Machine frame, level 1,320 mm: we need the rail that joins the front and rear posts on each side, above the side windows.

The posts are 60 mm square, and their facing sides are 1,080 mm apart. Each has two slots 15 mm from its edges, with an 8.2 mm mouth, that accept the heads of M8 button screws. At this level each post also has four 6.6 mm holes right across it, at ±15 mm both ways from the rail's centre line, for the key to those screws.

Two cross beams, also 60 mm square, butt against the rail's inner face with their centres 415 mm in front of its middle and 25 mm behind it, at the same height. Each brings four M8 button screws already in its end, at ±15 mm both ways, with 14 mm heads. They are tightened with a 5 mm hexagon key once the rail is in place. Allow 100 N down at each beam.

The rubber edge strip of the panel above snaps into a slot in the rail's top, 15 mm from its outer face. The frame is put together with screws only, so it can change from order to order. 80 a year.

Heads to catch, a strip to hold and posts to join all ask for slots, so the rail is the same kind of 60 × 60 mm slot profile as its neighbours, sawn to 1,080 mm. It comes anodised and needs no welding. Its slots, 15 mm from each edge, line up with the posts, the beams' screws and the panel strip.

Each end has four cores tapped M8, 24 mm deep. Their screws' heads slide into the posts' slots and clamp there, tightened through the posts' key holes. Four screws in a 30 mm square also keep the rail from twisting.

The beams' heads slide into the inner slots the same way, but then face the rail's inside. So I drill four 6.6 mm holes right across the rail at each beam, in line with the screws. The key goes in from outside. A jig places these holes, which are the only cuts along the rail.

The model, in FreeCAD:

```python
"""Side header. It lies along X with its middle at the origin; -X is toward the machine's front, and Z is up."""

import FreeCAD as App
import Part
from FreeCAD import Vector

LEFT = Vector(-1, 0, 0)
RIGHT = Vector(1, 0, 0)
BACK = Vector(0, 1, 0)


def grid(dx, dy, x=0, y=0):
    """The corners of a rectangle about (x, y); a side of 0 gives a pair."""
    return [(x + i, y + j) for i in sorted({-dx / 2, dx / 2}) for j in sorted({-dy / 2, dy / 2})]


def around(centres, pattern):
    return [(cx + x, cy + y) for cx, cy in centres for x, y in pattern]


DEPTH = 1200
POST, SLOT_PITCH = 60, 30
SLOT_MOUTH, SLOT_LIP, SLOT_ROOM, SLOT_DEPTH, CORE_HOLE, KEY_HOLE = 8.2, 2.2, 16.6, 9, 6.8, 6.6
SPAN_Y = DEPTH - 2 * POST
HEADER_BEAM_Y = (-415, 25)


def at_x(pattern, x):
    return [Vector(x, y, z) for y, z in pattern]


def at_y(pattern, y):
    return [Vector(x, y, z) for x, z in pattern]


def drill(points, way, d, depth):
    return [Part.makeCylinder(d / 2, depth, p, way) for p in points]


def cores(w, h):
    return grid(w - SLOT_PITCH, h - SLOT_PITCH)


def slotted_bar(w, h, length):
    start = -length / 2
    bar = Part.makeBox(length, w, h, Vector(start, -w / 2, -h / 2))
    bar = bar.makeFillet(2, [e for e in bar.Edges if e.BoundBox.XLength > length / 2])

    mouth, room = SLOT_MOUTH / 2, SLOT_ROOM / 2
    flank = [(mouth, 0), (mouth, -SLOT_LIP), (room, -SLOT_LIP), (room, room - mouth - SLOT_DEPTH), (mouth, -SLOT_DEPTH)]
    outline = [(-u, v) for u, v in flank] + flank[::-1]
    cutters = []
    for turn, along, across in ((0, w, h), (90, h, w), (180, w, h), (270, h, w)):
        shapes = []
        for u, _ in grid(along - SLOT_PITCH, 0):
            points = [Vector(start, u + y, across / 2 + z) for y, z in outline]
            slot = Part.Face(Part.makePolygon(points + points[:1]))
            shapes.append(slot.extrude(Vector(length, 0, 0)))
        if along == POST and turn < 180:
            for wide, high in ((9, across - 4.4), (17, across - 21)):
                shapes.append(Part.makeBox(length, wide, high, Vector(start, -wide / 2, -high / 2)))
        cutters += [s.rotated(Vector(0, 0, 0), Vector(1, 0, 0), turn) for s in shapes]
    cutters += drill(at_x(cores(w, h), start), RIGHT, CORE_HOLE, length)
    return bar.cut(cutters).removeSplitter()


length = SPAN_Y
w = POST
h = POST
key_holes = around([(y, 0) for y in HEADER_BEAM_Y], cores(POST, POST))

rail = slotted_bar(w, h, length)
rail = rail.cut(drill(at_x(cores(w, h), -length / 2), RIGHT, 8, 24))
rail = rail.cut(drill(at_x(cores(w, h), length / 2), LEFT, 8, 24))
rail = rail.cut(drill(at_y(key_holes, -w / 2), BACK, KEY_HOLE, w))

result = rail.removeSplitter()
Part.show(result)
```
